Pressing this button on top of a small switch pusher works the device by hand. Its datum is the centre of the housing's top face (mm): it sits flush in a 13.9 hole through a top 1.3 thick, above a switch plunger 1.6 across, whose tip is 3.4 down and 0.6 forward and needs 2 N over 0.25 of travel. A 1.4 stud hangs from the ceiling 14.6 to one side, with a seat 1.6 down, and can hold the button. No tolerance may keep the switch pressed, and a radio module lies close under the rear half, which the button must not hit when pressed at its edge. The device is used in dry rooms and sells 100,000 a year.

Cap, spring and fixing are one ABS moulding, so there is no loose spring to fit. An arm 2.2 mm wide and 1 mm thick runs from the cap to an eye on the stud. Its free length is 5.1 mm, and by beam bending it adds only about 0.2 N at 0.25 mm of travel, a tenth of the switch's own force.

The cap is 13.6 mm across, with 0.15 mm of gap all round. A 15.2 mm flange keeps it from coming out, but sits 0.3 mm below the ceiling, so the cap can float outward instead of loading the switch.

A central stem, 2.6 mm at its root, reaches down to the plunger and covers its centre, which lies 0.6 mm forward. The cap is hollow, with a 1.3 mm top. The flange and the lowest 1 mm of the skirt are left out over 60° to each side of the rear, which gives room over the radio when the cap tips.

CAD program (build123d, mm):

```python
"""Top button."""

from math import radians, tan
from build123d import *

HEIGHT = 38
TOP_WALL = 1.3
INNER_R = 0.4  # inside corners of the mouldings
BUTTON_D = 13.6
BUTTON_FLANGE_D, FLANGE_T = 15.2, 1
BUTTON_WALL, BUTTON_STEM_D = 1.3, 2.6
ARM_W, EYE_Y, EYE_D = 2.2, 14.6, 3.8
STUD_D = 1.4
RELIEF_ANGLE = 60  # to each side of the rear, the button has no skirt, so that it can tip over the radio when pressed at its edge
BUTTON_PLAY = 0.3  # the button floats this far outward, so that no tolerance holds the switch shut
FIT = 0.1
BOARD_T = 1
BOARD_Z = 31.7
SWITCH_H = 1.9
FROM_TOP = (Align.CENTER, Align.CENTER, Align.MAX)


def disc(at, diameter, z):
    """A level circle."""
    with BuildSketch(Plane.XY.offset(z)) as outline:
        with Locations(at):
            Circle(diameter / 2)
    return outline.sketch


def figure(plane, points):
    """A polygon on a plane, drawn anticlockwise whichever way its corners are listed."""
    turning = sum(a[0] * b[1] - a[1] * b[0] for a, b in zip(points, points[1:] + points[:1]))
    with BuildSketch(plane) as outline:
        with BuildLine():
            Polyline(*(points if turning > 0 else points[::-1]), close=True)
        make_face()
    return outline.sketch


def button_relief(z):
    """The sector of the top button's skirt that is left out."""
    rear, spread = -BUTTON_FLANGE_D, tan(radians(RELIEF_ANGLE))
    return figure(Plane.XY.offset(z), [(x, side * x * spread) for x, side in ((-BUTTON_STEM_D, 1), (rear, 1), (rear, -1), (-BUTTON_STEM_D, -1))])


flange_z, stem_z = -TOP_WALL - BUTTON_PLAY - FLANGE_T, BOARD_Z + BOARD_T + SWITCH_H - HEIGHT
with BuildPart() as button:
    Cylinder(BUTTON_D / 2, TOP_WALL + BUTTON_PLAY, align=FROM_TOP)
    fillet(button.edges().group_by(Axis.Z)[-1], 0.15)
    extrude(disc((0, 0), BUTTON_FLANGE_D, flange_z), FLANGE_T)
    extrude(disc((0, 0), BUTTON_D - 2 * BUTTON_WALL, flange_z), -flange_z - BUTTON_WALL, taper=2, mode=Mode.SUBTRACT)
    extrude(disc((0, 0), BUTTON_STEM_D, -BUTTON_WALL), -BUTTON_WALL - stem_z, dir=(0, 0, -1), taper=2)
    fillet(button.edges().filter_by_position(Axis.Z, -BUTTON_WALL - 0.01, -BUTTON_WALL + 0.01), INNER_R)
    extrude(button_relief(flange_z), FLANGE_T, dir=(0, 0, 1), mode=Mode.SUBTRACT)
    # Spring arm and eye
    with BuildSketch(Plane.XY.offset(flange_z)):
        with Locations((0, EYE_Y)):
            Rectangle(ARM_W, EYE_Y - BUTTON_D / 2, align=(Align.CENTER, Align.MAX))
            Circle(EYE_D / 2)
            Circle((STUD_D + FIT) / 2, mode=Mode.SUBTRACT)
    extrude(amount=FLANGE_T)

result = button.part
```
